This pivot joins a latch's hand lever to its anchor on an outdoor box that stands in rain for years. The anchor is 15 mm wide, and the lever's two arms lie 7.7 to 15.25 mm either side of the middle; the pin must stay fast in the lever, turn in the anchor through 140 degrees, and not stand out past the arms, since a hook passes close by. The latch pulls with up to 150 N, shared by both arms, the eyes round the pin have an outer radius of 3.8 mm, and 100,000 pins are needed a year.

Bending decides the diameter. Half the load acts at the middle of each arm, 11.5 mm from the centre, and the anchor's half pushes back at 3.75 mm, so the moment is 75 x 7.75 = 581 N mm. At 3 mm diameter that gives 581 / 2.65 = 219 MPa, which cold-drawn stainless 304 carries; 2.5 mm would give about 380 MPa. A 3 mm pin also leaves over 2 mm of plastic round it in the lever's arms.

At 29 mm long it ends 0.75 mm inside each face of the lever. It is cut from wire and formed on a header, with 0.3 mm chamfers to start it in its bores. The end that enters last is knurled, so it grips one arm without having scraped through the other. The lever's bores are only 0.03 mm tighter than the shank, and a plain pin could creep loose. So 16 teeth are rolled into the last 6 mm, 3.3 mm across; they end 0.8 mm short of the arm's inner face and so stay clear of the anchor. The grooves between them take about half of the plastic that the teeth push aside, the eye stretches a little for the rest, and a core of 2.7 mm is left. That is enough there: where the knurl begins, 3 mm from the middle of the arm, the moment is only 75 x 3 = 225 N mm, which gives 225 / 1.93 = 117 MPa.

CAD program (OpenSCAD, mm):

```openscad
// Lever pin. Its +z end is knurled, and goes in last.

$fn = 96;

LEVER_PIN = 3;
PIN_CHAMFER = 0.3;
SHORT_PIN = 29;
KNURL = 3.3;  // across the teeth
KNURL_LENGTH = 6;  // ends within the lever's arm, clear of the anchor
KNURL_TEETH = 16;
diameter = LEVER_PIN;
length = SHORT_PIN;
knurl_start = length / 2 - KNURL_LENGTH;
tooth = (KNURL - diameter) / 2;  // how far a tooth stands over the shank

// Square-cornered grooves, as deep under the shank's face as the teeth stand over it
module knurl_grooves() {
    depth = 2 * tooth;
    translate([0, 0, knurl_start])
        linear_extrude(height = KNURL_LENGTH + 1)
            for (n = [0 : KNURL_TEETH - 1])
                rotate((n + 0.5) * 360 / KNURL_TEETH)
                    polygon([
                        [KNURL / 2 - depth, 0],
                        [KNURL / 2, -depth],
                        [KNURL / 2 + depth, 0],
                        [KNURL / 2, depth]
                    ]);
}

module pin() {
    difference() {
        rotate_extrude()
            polygon([
                [0, -length / 2],
                [diameter / 2 - PIN_CHAMFER, -length / 2],
                [diameter / 2, -length / 2 + PIN_CHAMFER],
                [diameter / 2, knurl_start + tooth],
                [KNURL / 2, knurl_start + 2 * tooth],
                [KNURL / 2, length / 2 - PIN_CHAMFER - tooth],
                [diameter / 2 - PIN_CHAMFER, length / 2],
                [0, length / 2]
            ]);
        knurl_grooves();
    }
}

pin();
```
